The part closes the underside of a removable 8 kg aircraft battery. Afloat, the battery can dip 100 mm into water, and deeper after a puncture of the craft's float, so this end must stay tight for life.

From the centre of the case, with x toward the handle:
- Case wall: 1 mm 5052 sheet, 158 × 138 mm outside, corners of 11 mm radius, standing on your part.
- Four 6 mm aluminium rods, to which the lid is screwed, end in it, at (−27.9, 61.9), (46.5, 61.9), (−46.5, −40.1) and (27.9, −40.1).
- The handle's foot is 20 mm wide and reaches 14 mm beyond the front wall; an M3 screw enters it from below at (86, 0).
- The battery slides in on two ledges, whose inner edges are 50 mm to each side of the centre line. A low wall along each ledge leaves the case 0.6 mm free at each side.

The cells weigh 6.5 kg and rest on it. A hard landing jolts them at 10 g. Make 600 a year.

A flat plate welded all round leaves no joint for water to find, so I use the wall's own alloy, 5052-H32, cut by laser. No bend and no tool are needed.

The jolt sets the thickness. The cells push with 6.5 × 9.81 × 10 = 640 N, and the plate spans 100 mm between the ledges. At 2 mm that bends it to about 55 MPa, against some 90 for this alloy as welded. At 1.5 mm it would be 98.

The outline follows the case exactly but for the ear, so the rest of the weld runs along one visible edge. Along both sides it is ground flush, to pass the walls of the ledges. An ear, 20 mm wide and 14 mm long, carries the handle's foot, with a 3.4 mm hole for its screw. That hole lies outside the case wall and can't leak into it. Across the ear, though, the weld fills the corner in which the handle's foot stands. The foot comes within 0.2 mm of the wall, and with a square edge it can't seat over a bead of some 2 mm. So I ask the handle's designer for a 3 mm bevel along the foot's lower rear edge: it ends 3.2 mm from the wall, past the bead and short of the screw.

The rods enter 6.2 mm holes, 0.1 mm free all round, and are welded there too, from below. These welds are ground flush with the underside, as two of them lie in line with a ledge. The rods then tie the lid to the bottom.

The part in build123d (millimetres):

```python
"""Battery bottom. Welded to the sleeve all round, it makes a tub without a joint under water.

The origin lies on the underside, 7 mm behind the centre of the case; x runs toward the handle.
"""

from build123d import *

FIT_UP = 0.1  # gap round a rod before welding
PACK_X = (-72, 86)
PACK_W = 138
PACK_BEND = 10
SLEEVE_T = 1
BOTTOM_T = 2
HANDLE_W = 20
HANDLE_EDGE = 4
HANDLE_FOOT = 14
COLUMNS = 8
ROWS = 4
COLUMN_PITCH = 18.6
ROW_PITCH = 25.5
CELL_CENTRE = (7, 10.9)
ROD_D = 6
HOLE = {3: 3.4, 4: 4.5, 5: 5.5, 6: 6.6, 8: 9, 10: 10.5}  # clearance holes
CUT = Mode.SUBTRACT
PACK_MID = sum(PACK_X) / 2
PACK_L = PACK_X[1] - PACK_X[0]
HANDLE_SCREW = (PACK_X[1] + HANDLE_FOOT / 2, 0)


def cell_at(column, row):
    return CELL_CENTRE[0] + (column - (COLUMNS - 1) / 2) * COLUMN_PITCH, CELL_CENTRE[1] + (row - (ROWS - 1) / 2 + (column % 2 - 0.5) / 2) * ROW_PITCH


RODS = [(cell_at(c, 0)[0], CELL_CENTRE[1] + side * 2 * ROW_PITCH) for c, side in ((2, 1), (6, 1), (1, -1), (5, -1))]


def pack_outline(inset):
    with BuildSketch() as outline:
        with Locations((PACK_MID, 0)):
            RectangleRounded(PACK_L - 2 * inset, PACK_W - 2 * inset, PACK_BEND + SLEEVE_T - inset)
    return outline.sketch


def end_outline():
    """Of bottom and lid, with an ear for the handle."""
    with BuildSketch() as outline:
        add(pack_outline(0))
        with Locations((PACK_X[1], 0)):
            RectangleRounded(2 * HANDLE_FOOT, HANDLE_W, HANDLE_EDGE)
    return outline.sketch


with BuildPart() as plate:
    with BuildSketch():
        add(end_outline())
        with Locations(*RODS):
            Circle(ROD_D / 2 + FIT_UP, mode=CUT)
        with Locations(HANDLE_SCREW):
            Circle(HOLE[3] / 2, mode=CUT)
    extrude(amount=BOTTOM_T)

result = plate.part
```
